- Turns a servo's rotation into the push of a link on a parallel robot.
- Datum: shaft axis, and the outer face of the servo's aluminium lever horn as z = 0, z outward.
- Horn: 12 across at the shaft, lever tapering from 9 to 7 wide, M3 threads at 0 and 24 from the axis.
- Two steel bushes stand on the horn under the screw heads: shank 6.05, 3.8 high, sunk head 8 across.
- Link ball: centre 50 from the axis in line with the lever, at z = 16.5.
- A steel cone holds the ball: foot 9 across with its face at z = 7, shank 6.05 and 7 long, ending on an M4 nut (7 across flats, 3.2 high) that must not turn at 1.2 N m.
- Base wall: at z = -8. The servo's case stands out of it to z = -7, and the collar round its shaft, 13 across, to z = -5.4.
- Next shaft: 30 from this one, on the side away from the ball at mid-travel, with a like crank on it. Both turn up to 90° each way.
- Load: 3.1 N m at stall, 1.0 N m in steady work; at worst the link stands at 27° to the crank. Indoors.
- 1,200 a year.

At stall the ball pushes with up to 3.1 / (0.05 × sin 27°) = 137 N. The joints, more than the arm between them, set the shape.

The thickness adds up at the tip: 7 mm of seat for the cone, 3.5 mm for the nut and 1 mm of floor make 11.5 mm. The nut slides in through a tunnel from the horn's pocket, whose sides keep it from turning. The cone's seat bears up to about 50 MPa at stall, near PETG's limit, and 16 in steady work.

The horn sinks 4.5 mm into the back with 0.15 mm of play, so the lever's flanks key the crank. Countersunk seats take the bushes' heads, which hold the crank down while the screws' preload goes through steel.

PETG is printed with the outer face on the bed, so the layers run along the arm. The seats are reamed afterwards to 6 mm, closer than a print comes.

The part in build123d (millimetres):

```python
"""Crank. Here z = 0 is its back, toward the servo; the horn's outer face, the brief's datum, lies at z = 4.5."""

from math import acos, atan2, cos, degrees, radians, sin
from build123d import *

CRANK_R = 50
M4_CLEAR = 4.4
NUT_FLATS = 7
NUT_H = 3.2
NUT_FACE, NUT_SLOPE = 0.48, 1.7  # a nut's chamfer: where it starts, as a share of the flats, and its run for a rise of 1
SEAT_D = 6
LEAD_IN, LAYER = 0.4, 0.2
HORN_TOP = 17
HORN_REACH = 24
HORN_SCREWS = (0, HORN_REACH)
CRANK_CONE = (4.5, 7)
NUT_SLOT_W, NUT_SLOT_H = NUT_FLATS + 0.2, NUT_H + 0.3  # a push fit as printed
ARM_T, ARM_BACK, ARM_SEAT, ARM_BEVEL = 11.5, 12.5, 8.3, 1.2
POCKET_DEPTH = HORN_TOP - ARM_BACK
BUSH_HEAD_D = 8
BUSH_RIM = 0.4
BUSH_ROOM, DISH_D = 8.4, 11.6  # the screws' counterbores, and the dish round those of the cranks
BUSH_SINK = ARM_SEAT - BUSH_RIM + (BUSH_ROOM - BUSH_HEAD_D) / 2  # where a counterbore ends in the countersink for the bush's head
CRANK_HUB_R, CRANK_ROOT_R, CRANK_TIP_R, CRANK_BLEND = 14, 11.5, 7, 6
HIGH = (Align.CENTER, Align.CENTER, Align.MAX)


def polar(r, angle):
    return r * cos(radians(angle)), r * sin(radians(angle))


def tapered(a, ra, b, rb):
    """Two circles and the tangents between them."""
    a, b = Vector(a), Vector(b)
    way, spread = degrees(atan2(b.Y - a.Y, b.X - a.X)), degrees(acos((ra - rb) / (b - a).length))
    with BuildSketch() as outline:
        with BuildLine():
            ThreePointArc(*[a + polar(ra, way + t) for t in (spread, 180, -spread)])
            Line(a + polar(ra, way - spread), b + polar(rb, way - spread))
            ThreePointArc(*[b + polar(rb, way + t) for t in (-spread, 0, spread)])
            Line(b + polar(rb, way + spread), a + polar(ra, way + spread))
        make_face()
    return outline.sketch


def pilot_hole(d, depth=None):
    """A hole with a lead-in, at the current locations."""
    CounterSinkHole(d / 2, d / 2 + LEAD_IN, depth, counter_sink_angle=90)


def cone_seat(seat, cone, slot=0, depth=None):
    """The seat of a pivot cone's shank and, behind it, the pocket of its nut, which slides in along the seat's x through a slot."""
    with BuildPart() as pocket:
        with BuildSketch():
            RegularPolygon(NUT_SLOT_W / 2, 6, major_radius=False)
            if slot:
                Rectangle(slot, NUT_SLOT_W, align=(Align.MIN, Align.CENTER))
        extrude(amount=-NUT_SLOT_H)
        if not slot:  # an open pocket is printed mouth down; its roof slopes with the nut's chamfer
            Cone(NUT_FACE * NUT_FLATS + NUT_SLOPE * NUT_SLOT_H, NUT_FACE * NUT_FLATS, NUT_SLOT_H, align=HIGH, mode=Mode.INTERSECT)
    add(seat * Pos(0, 0, -cone[1]) * pocket.part, mode=Mode.SUBTRACT)
    with Locations(seat):
        CounterSinkHole(SEAT_D / 2, SEAT_D / 2 + LEAD_IN, cone[1], counter_sink_angle=90)
        Hole(M4_CLEAR / 2, depth)


def bridge_steps(span, hole):
    """Two thin steps that let the printer bridge a roof with a hole in it, at the current locations."""
    Box(span, hole + 0.1, LAYER, align=HIGH, mode=Mode.SUBTRACT)
    Box(hole + 0.1, hole + 0.1, 2 * LAYER, align=HIGH, mode=Mode.SUBTRACT)


def horn_outline(play=0.0):
    with BuildSketch() as outline:
        Circle(6 + play)
        add(tapered((0, 0), 4.5 + play, (HORN_REACH, 0), 3.5 + play))
    return outline.sketch


def horn_seat():
    """The pocket that keys an arm to its lever horn, and the seats of the two screws' bushes."""
    extrude(horn_outline(0.15), amount=POCKET_DEPTH, dir=(0, 0, 1), mode=Mode.SUBTRACT)
    extrude(horn_outline(0.15 + LEAD_IN), amount=LEAD_IN, dir=(0, 0, 1), mode=Mode.SUBTRACT)
    with Locations(*[(x, 0, BUSH_SINK) for x in HORN_SCREWS]):
        CounterSinkHole(SEAT_D / 2, BUSH_ROOM / 2, BUSH_SINK, counter_sink_angle=90)


CRANK_SEAT = Location((CRANK_R, 0, ARM_T), (0, 0, 180))  # the foot of a crank's cone; its nut slides in from the horn's pocket

with BuildPart() as crank:
    with BuildSketch():
        Circle(CRANK_HUB_R)
        add(tapered((0, 0), CRANK_ROOT_R, (CRANK_R, 0), CRANK_TIP_R))
        fillet([v for v in vertices() if 0 < v.X < CRANK_HUB_R], CRANK_BLEND)
    extrude(amount=ARM_T)
    chamfer(edges().group_by(Axis.Z)[-1] + edges().group_by(Axis.Z)[0], ARM_BEVEL)
    horn_seat()
    with Locations(*[(x, 0, ARM_T) for x in HORN_SCREWS]):
        Cone(BUSH_ROOM / 2, DISH_D / 2, ARM_BEVEL, align=HIGH, mode=Mode.SUBTRACT)
    cone_seat(CRANK_SEAT, CRANK_CONE, CRANK_R - HORN_REACH)
    with Locations(Location((CRANK_R, 0, ARM_T - CRANK_CONE[1] - NUT_SLOT_H), (0, 0, 90))):
        bridge_steps(NUT_SLOT_W, M4_CLEAR)
    with Locations(Location((CRANK_R, 0, 0), (180, 0, 0))):
        pilot_hole(M4_CLEAR, 1)

result = crank.part
```
